A welded turntable, 2,400 mm across, has eight radial T-slots. A rib runs along each side of every slot; design that rib. Heights are down from the underside of the 26 mm face plate, radii from the table's centre.

- The rib's inner face lies 29 mm from the slot's centre line and forms one wall of the 58 mm nut channel.
- It runs from a hub tube of 310 mm outside radius to a rim of 1,185 mm inside radius.
- A 12 mm back plate lies 92 mm down. At four of the ribs it ends on the rib and covers only the slot's side. Between radii of 625 and 725 mm a bearing seat takes its place, its top 67 mm down.
- Work bolted at 1,000 mm radius loads each rib with up to 37 kN, up or down.
- The table is bare metal in a welding shop.
- Ninety-six a year.

Outside the bearing seat the rib is a cantilever: 37 kN × 275 mm = 10.2 kNm. A 15 by 92 mm strip alone would see 10.2 × 10⁶ / 21,200 = 480 MPa. So it must act as the web between face and back plates, welded to both. With 100 mm of each plate working with it, that falls to 65 MPa, or about 125 MPa where the back plate ends on the rib.

It is laser-cut from 15 mm S355, 92 mm high and about 876 mm long, with square ends at hub and rim. The length allows for the offset from the slot's centre line, so each end meets its curved neighbour.

A step leaves 67 mm of height over the bearing seat. It is 2 mm longer than the seat at each end, so the seat's ring drops in without fitting. The rib has no hand, so one blank serves both sides of a slot.

The part in CadQuery (millimetres):

```python
"""Table rib."""

import math
import cadquery as cq

FACE = 330  # tilt axis to the table's face
TABLE_R = 1200
SEAT_Y = -90
SEAT_STEP = 3
SEAT_T = 40
RACE_H = 100
RACE_STEP = 10
RING_FRONT_Y = SEAT_Y - RACE_H - RACE_STEP
FACE_T = 26
RIM_T = 15
CHANNEL_W = 58
HUB_R = 290
HUB_T = 20
TABLE_RIB_T = 15
TABLE_BACK_T = 12
TABLE_BACK = FACE + RING_FRONT_Y  # depth of the back and of the slewing ring's seat
TABLE_RIB_H = TABLE_BACK - TABLE_BACK_T - FACE_T
RING_SEAT_RS = (625, 725)
RING_SEAT_DEPTH = TABLE_BACK + SEAT_STEP - SEAT_T

RIM_R = TABLE_R - RIM_T


def along_slot(radius, off):
    """How far out a line that runs `off` beside a slot's middle meets a circle."""
    return math.sqrt(radius ** 2 - off ** 2)


inner, outer = CHANNEL_W / 2, CHANNEL_W / 2 + TABLE_RIB_T
start, end = along_slot(HUB_R + HUB_T, inner), along_slot(RIM_R, outer)
notch0, notch1, step = along_slot(RING_SEAT_RS[0], outer) - 2, along_slot(RING_SEAT_RS[1], inner) + 2, RING_SEAT_DEPTH - FACE_T
rib = (
    cq.Workplane("XY")
    .polyline([
        (start, 0), (end, 0), (end, TABLE_RIB_H), (notch1, TABLE_RIB_H),
        (notch1, step), (notch0, step), (notch0, TABLE_RIB_H), (start, TABLE_RIB_H),
    ])
    .close()
    .extrude(TABLE_RIB_T)
)

result = rib
```
